The body of a small diaphragm valve in a vacuum branch. Datum: the port axis (x) and the valve axis (z) cross at zero.

- Tubes of 9.53 mm, bore 7.6 mm, are butt welded at x = ±22.2. The -x tube is 6.2 mm inside, opened to 7.6 mm for 4 mm at the weld.
- The seat's ring, 6.3 to 7.1 mm across, lands at z = 3.5 round the port from +x. Gas leaves beside it to -x. Passages: 4 mm or more.
- The moving stem's guides are 11.44 mm (below z = 7.3) and 16.94 mm. A 16.4 mm spring stands on z = 7.3.
- Diaphragms of 20.2 mm lie on z = 22, flat outside 18.2 mm.
- The bonnet's foot is 20.5 mm. Its flange, 23.8 mm, spans z = 26.8 to 29.8 with 6.1 mm keyways at ±y, open from 9.75 mm off the axis outwards.
- A 1-20 UNEF nut reaches down to z = 13.8, tightened to 45 Nm (12 kN).
- Two 10-32 bracket screws from below, 25.4 mm apart on the diagonal between +x and +y.
- Tube load: 9 Nm bending. 300 a year.

The body joins two welds and three faces that must be true to each other. I mill it from 316L bar, whose low carbon suits the welds. The 27 mm square block carries a turned neck.

The 17 mm chamber, 11.5 mm sump, ledge and floor are bored in one chucking, so the guided stem lands square. The ledge's inner edge has a 0.6 mm radius for the diaphragms to flex over.

Each port is a straight 4.5 mm drilling that meets a 4 mm riser, one central and one 6.3 mm off centre. The stubs are bored to 6.2 mm for 4 mm, and a raised ring at each end gives the weld metal. Behind that ring a 7.6 mm bore leaves a section modulus of only 50.6 mm³, so 9 Nm gives 178 MPa, and annealed 316L may yield at 170 MPa. The 6.2 mm bore leaves 69.8 mm³, which gives 129 MPa. The tubes need the same wall, both for this load and to match the stubs at the weld. I therefore ask their designer for a 6.2 mm bore right up to the weld: the -x tube without its opening to 7.6 mm, and the +x tube with 6.2 mm throughout.

Under the thread a 22.6 mm relief lets the tool run out. The nut's 12 kN presses on the ledge and pulls on the thread below it, so it squeezes the neck between them: 219 mm² inside the thread's root gives 55 MPa. Of the tightening, the relief carries only the 45 Nm, at 29 MPa of shear. A collar bored to 20.6 mm centres diaphragms and bonnet, and two 6 mm keys on it stop the bonnet from turning.

The model, in build123d:

```python
"""Valve body."""

from math import radians, tan
from build123d import *

TUBE_D, TUBE_BORE = 9.53, 6.2  # 0.065 inch wall, for the bending load
WELD_END = 4  # the stubs are bored to the tubes' wall this deep
BLOCK, BLOCK_H, STUB_END = 27, 22.2, 22.2
BEAD_D, BEAD_W, BEAD_RAMP = 10.1, 2, 0.6
NECK_RELIEF_D, NECK_RELIEF_Z = 22.6, 14.1
NECK_D, NECK_Z = 25.4, 22.5  # 1-20 UNEF
COLLAR_D, COLLAR_Z, PILOT_D = 23.6, 26.5, 20.6  # centres the diaphragms and the bonnet
KEY_W, KEY_H = 6, 3  # two keys on the collar keep the bonnet from turning
LEDGE_Z, LEDGE_R = 22, 0.6  # the diaphragms seal on this ledge and flex over its round edge
CHAMBER_D, SPRING_Z, SUMP_D, FLOOR_Z = 17, 7.3, 11.5, 3.5  # the seat closes on the sump's floor
ORIFICE, OUTLET_X = 4, -6.3
PORT_D, PORT_PAST = 4.5, 0.8  # the ports' full bore ends this far past their risers' axes
BASE_THREAD = 4.83
BASE_CIRCLE = 25.4
BASE_DRILL, BASE_DRILLED, BASE_TAPPED = 4.05, 8.5, 6
BASE_HOLES = [(p.position.X, p.position.Y) for p in PolarLocations(BASE_CIRCLE / 2, 2, 45)]


def turned(*points, axis=Axis.Z, mode=Mode.ADD):
    """Revolves an outline of (diameter, place along the axis) into the part being built."""
    corners = [(d / 2, 0, z) if axis == Axis.Z else (z, 0, d / 2) for d, z in points]
    return revolve(Face(Wire.make_polygon(corners)), axis, mode=mode)


def rims(builder, *circles):
    """The round edges at each (diameter, height)."""
    return [e for e in builder.edges().filter_by(GeomType.CIRCLE) for d, z in circles
            if abs(e.radius - d / 2) < 0.001 and (e.arc_center - Vector(0, 0, z)).length < 0.001]


def drill_point(d):
    return d / 2 / tan(radians(59))


def drilled(at, along, d, depth):
    """Cuts a blind hole that ends in a 118 degree point."""
    outline = [(0, 0, 0), (d / 2, 0, 0), (d / 2, 0, depth), (0, 0, depth + drill_point(d))]
    hole = Solid.revolve(Face(Wire.make_polygon(outline)), 360, Axis.Z)
    add(Plane(at, z_dir=along) * hole, mode=Mode.SUBTRACT)


bead = STUB_END - BEAD_W
lead_in = (NECK_D - COLLAR_D) / 2
top = COLLAR_Z + KEY_H
with BuildPart() as body:
    Box(BLOCK, BLOCK, BLOCK_H)
    # butt weld ends for 3/8 inch tube
    stub = turned((0, 0), (TUBE_D, 0), (TUBE_D, bead), (BEAD_D, bead + BEAD_RAMP),
                  (BEAD_D, STUB_END - BEAD_RAMP), (TUBE_D, STUB_END), (0, STUB_END), axis=Axis.X)
    mirror(stub, Plane.YZ)
    # threaded neck, collar and keys
    turned((0, 0), (NECK_RELIEF_D, 0), (NECK_RELIEF_D, NECK_RELIEF_Z), (NECK_D, NECK_RELIEF_Z),
           (NECK_D, NECK_Z - lead_in), (COLLAR_D, NECK_Z), (COLLAR_D, COLLAR_Z), (0, COLLAR_Z))
    with BuildSketch(Plane.XY.offset(COLLAR_Z)):
        Circle(COLLAR_D / 2)
        Rectangle(KEY_W, NECK_D, mode=Mode.INTERSECT)
    extrude(amount=KEY_H)
    # pilot, spring chamber and sump
    with Locations((0, 0, top)):
        for d, floor in ((PILOT_D, LEDGE_Z), (CHAMBER_D, SPRING_Z), (SUMP_D, FLOOR_Z)):
            Hole(d / 2, top - floor)
    fillet(rims(body, (CHAMBER_D, LEDGE_Z)), LEDGE_R)
    # the +x port rises under the seat, the -x port beside it
    for side, riser in ((1, 0), (-1, OUTLET_X)):
        drilled((side * STUB_END, 0, 0), (-side, 0, 0), TUBE_BORE, WELD_END)
        drilled((side * STUB_END, 0, 0), (-side, 0, 0), PORT_D, STUB_END - abs(riser) + PORT_PAST)
    drilled((0, 0, FLOOR_Z), (0, 0, -1), ORIFICE, FLOOR_Z)
    with Locations((OUTLET_X, 0, SPRING_Z)):
        Hole(ORIFICE / 2, SPRING_Z)
    for x, y in BASE_HOLES:
        drilled((x, y, -BLOCK_H / 2), (0, 0, 1), BASE_DRILL, BASE_DRILLED)
        with Locations((x, y, -BLOCK_H / 2)):
            Hole(BASE_THREAD / 2, BASE_TAPPED)

result = body.part
```
